Six rods carry this part, the moving end of a delta robot, and it carries the tool: up to 1 kg, accelerated at 48 m/s². From its centre, the balls lie in one level plane as three pairs at 120°, each pair 47 mm out and 45 mm to either side, on M8 studs with 12 mm of thread and a shoulder 24 mm from the ball's centre; a rod pulls with up to 112 N, or 282 N before its joint parts. The tool face, 10 mm below that plane, follows ISO 9409-1-31.5-4-M5 (40 mm face, 20 mm recess, four M5 and a 5 mm dowel on 31.5 mm), and a vacuum stem with an M10 thread seats on the floor of the recess. It should be as light as possible; 80 are made a year.

At 48 m/s² every 100 g of platform costs 5 N of drive force, so metal stays only where a stud or the tool needs it.

Three bars, 16 mm thick and 42 mm long, carry the studs. The length follows from the balls: 90 - 2 × 24 = 42 mm. Threads 17 mm deep from both ends leave 8 mm of solid metal between them. The wall round an M8 thread is only 4 mm, which is why the platform is 7075-T6.

A deck 6 mm thick joins the bars. In the middle an 18 mm boss rises to the bars' height and gives the M10 thread 14 mm of length. Below it a 40 mm disc forms the tool face, with its recess 4 mm deep.

The part is milled from plate on both faces, with the whole tool face in one set-up so that recess, dowel hole and threads agree. The stud holes are drilled and tapped in a jig.

The model, in CadQuery:

```python
"""Platform."""

import math
import cadquery as cq

SIDES = (-1, 1)
DRIVE_ANGLES = (0, 120, 240)
PLATFORM_R = 47
DOWEL_D = 5
STUD_TAP = 17
CROSS_W = 42
BAR_D, DECK_T, DECK_BOSS_D = 16, 6, 18
TOOL_FACE_D, TOOL_FACE_DROP, TOOL_PCD, TOOL_PILOT_D, TOOL_PILOT_DEPTH = 40, 10, 31.5, 20, 4  # ISO 9409-1-31.5-4-M5


def turned(point, angle):
    (x, y), a = point, math.radians(angle)
    return x * math.cos(a) - y * math.sin(a), x * math.sin(a) + y * math.cos(a)


TOOL_DOWEL = (TOOL_PCD / 2, 0)


def platform_blank():
    inner, outer, half = PLATFORM_R - BAR_D / 2, PLATFORM_R + BAR_D / 2, CROSS_W / 2
    arm = ((inner, -half), (outer, -half), (outer, half), (inner, half))
    return (
        cq.Workplane("XY")
        .polyline([turned(p, a) for a in DRIVE_ANGLES for p in arm])
        .close()
        .extrude(BAR_D / 2, both=True)
        .edges("|Z")
        .filter(lambda e: math.hypot(e.Center().x, e.Center().y) < PLATFORM_R)
        .fillet(4.5)
    )


platform = platform_blank()

for side in SIDES:
    pocket = (
        cq.Workplane("XY")
        .workplane(offset=side * DECK_T / 2)
        .polygon(3, 4 * (PLATFORM_R - BAR_D / 2))
        .circle(DECK_BOSS_D / 2)
        .extrude(side * BAR_D)
        .rotate((0, 0, 0), (0, 0, 1), 60)
    )
    platform = platform.cut(pocket)

bar_round = (
    cq.Workplane("XZ")
    .moveTo(PLATFORM_R, BAR_D / 2)
    .threePointArc((PLATFORM_R + BAR_D / 2, 0), (PLATFORM_R, -BAR_D / 2))
    .lineTo(PLATFORM_R, -BAR_D)
    .lineTo(PLATFORM_R + BAR_D, -BAR_D)
    .lineTo(PLATFORM_R + BAR_D, BAR_D)
    .lineTo(PLATFORM_R, BAR_D)
    .close()
    .extrude(CROSS_W / 2 + 5, both=True)
)
for angle in DRIVE_ANGLES:
    platform = platform.cut(bar_round.rotate((0, 0, 0), (0, 0, 1), angle))
    for s in SIDES:
        stud_hole = (
            cq.Workplane("XZ", origin=(PLATFORM_R, s * CROSS_W / 2, 0))
            .circle(4)  # M8 for the ball studs
            .extrude(s * STUD_TAP)
        )
        platform = platform.cut(stud_hole.rotate((0, 0, 0), (0, 0, 1), angle))

platform = platform.union(cq.Workplane("XY").circle(TOOL_FACE_D / 2).extrude(-TOOL_FACE_DROP))

tool_face = cq.Plane(origin=(0, 0, -TOOL_FACE_DROP), xDir=(1, 0, 0), normal=(0, 0, -1))
platform = (
    platform.copyWorkplane(cq.Workplane(tool_face))
    .pushPoints([(0, 0)])
    .cboreHole(10, TOOL_PILOT_D, TOOL_PILOT_DEPTH)  # M10 for the cup stem
    .polarArray(TOOL_PCD / 2, 45, 360, 4)
    .hole(5)
    .pushPoints([TOOL_DOWEL])
    .cskHole(DOWEL_D, DOWEL_D + 0.6, 90)
)
platform = platform.faces("<Z").edges("%CIRCLE").filter(lambda e: e.radius() > DOWEL_D).chamfer(0.5)

result = platform
```
